- Sits between a track wheel's bearing and the steel cheek beside it, and passes on the clamp of the axle bolt.
- Datum: the bearing's outer face. The cheek is to be met at 17 mm.
- Bearing 6203: inner ring 17 bore, about 24.4 outside. The seal round it must not be touched.
- The axle's end, 16.99 mm across, reaches 16.5 mm from the bearing's face toward the cheek.
- Cheek: S235, 4 mm thick, with a slot 12.5 mm wide for the M12 bolt. The bolt may stand anywhere along the slot.
- Clamp: 40 kN.
- Mud and water.
- Twelve to a machine, 4,800 a year.

The slot is the difficulty. A plain 22 mm ring would touch the cheek on only 61 mm² beside the slot: 40,000 / 61 = 660 MPa, and S235 would give way. A collar 28 mm across raises the contact to 212 mm² and lowers the pressure to 189 MPa. It is 6 mm thick, to bridge the slot.

Toward the bearing the spacer steps down to 22 mm, so it presses on the inner ring and stays off the seal. That end face has 109 mm², which makes 367 MPa. Drawn bar yields at about 375, so there is little in hand and the bolt's torque must be controlled.

The bore is 17.25 mm and slips over the axle's end. At 4,800 a year it is turned complete from bar, in free-cutting steel, then tumbled and zinc plated.

The part in FreeCAD (millimetres):

```python
"""Axle spacer. z = 0 is the collar's face, on the cheek; the bearing's outer face, the brief's datum, is at z = 17."""

import FreeCAD as App
import Part
from FreeCAD import Vector

WHEEL_HUB = (58, 40)
BEARING = (17, 40, 12)
WHEEL_STACK = 74


def turned(corners):
    """A solid of revolution about z, from corners (r, z)."""
    points = [Vector(r, 0, z) for r, z in corners]
    face = Part.Face(Part.makePolygon(points + points[:1]))
    return face.revolve(Vector(0, 0, 0), Vector(0, 0, 1), 360)


AXLE_COLLAR = (22, WHEEL_HUB[1] / 2 - BEARING[2])
SPACER_BORE, SPACER_COLLAR = 17.25, (28, 6)  # the collar bridges the slot in the cheek
AXLE_SPACER_STEPS = [SPACER_COLLAR, (AXLE_COLLAR[0], (WHEEL_STACK - WHEEL_HUB[1]) / 2)]


def hub_profile(bore, steps, edge=1, lead=0.5):
    """Corners (r, z) of a hub from z = 0 up: steps are (diameter, top), the larger first."""
    (d0, z0), (d1, z1) = steps
    return [(bore / 2, lead), (bore / 2 + lead, 0), (d0 / 2 - edge, 0), (d0 / 2, edge), (d0 / 2, z0), (d1 / 2, z0), (d1 / 2, z1 - edge), (d1 / 2 - edge, z1), (bore / 2 + lead, z1), (bore / 2, z1 - lead)]


spacer = turned(hub_profile(SPACER_BORE, AXLE_SPACER_STEPS, 0.3, 0.3))

result = spacer
Part.show(result)
```
